The shoulder of a laboratory robot is an open-topped aluminium housing with a gearmotor, belt and cables inside. It needs a closure that keeps drips out and comes off for service.

Take the shoulder axis as zero, x towards the arm's free end. The housing's outline is a half circle of 52 mm radius about the axis, continued straight back, 104 mm wide, to x = -73. Its rim is a wall 6 mm thick all round, flat on top, which can be drilled and tapped wherever you like, except above the bolts in the back wall: M5 bolts run through it at y = ±29.5, the upper two 7 mm below the rim. Nothing inside stands above the rim.

A person may lean a hand on it with 100 N. It is wiped with 70% ethanol. The robot's lift carries its weight, so keep it light. We make 60 a year.

A flat plate does this job, with no opening for drips. It takes the housing's own outline, 125 mm long and 104 mm wide, so the edges line up.

I choose 3 mm aluminium sheet, laser cut and powder coated. Resting on a rim about 92 mm apart inside, it sinks less than 0.1 mm under a 100 N hand.

Three M3 screws are enough for a plate that only rests on its rim. One is at the round end, at x = 49, and two are at the sides, at x = -33 and y = ±49. These points lie on the middle of the 6 mm wall, which leaves the threads equal metal on both sides. The 3.4 mm holes are drilled after cutting. All three screws are reached from above.

CAD program (CadQuery, mm):

```python
"""Shoulder lid."""

import cadquery as cq

COLUMN_W = 116
STAND_OFF = 3
SHOULDER_X, LINK_R, LID_T = 134, 52, 3
HOUSING_L = SHOULDER_X - COLUMN_W / 2 - STAND_OFF
LINK_WALL = 6
CLEAR = {3: 3.4, 4: 4.5, 5: 5.5, 6: 6.6}


def link_outline(back, front):
    """Round at the front joint, square at the back."""
    return (
        cq.Workplane("XY")
        .moveTo(back, -LINK_R)
        .lineTo(front, -LINK_R)
        .threePointArc((front + LINK_R, 0), (front, LINK_R))
        .lineTo(back, LINK_R)
        .close()
    )


def lid_screws(back, front):
    y = LINK_R - LINK_WALL / 2
    return [(back + 40, -y), (back + 40, y), (front + y, 0)]


back, front = -HOUSING_L, 0

result = (
    link_outline(back, front)
    .extrude(LID_T)
    .faces(">Z")
    .workplane(origin=(0, 0, 0))
    .pushPoints(lid_screws(back, front))
    .hole(CLEAR[3])
)
```
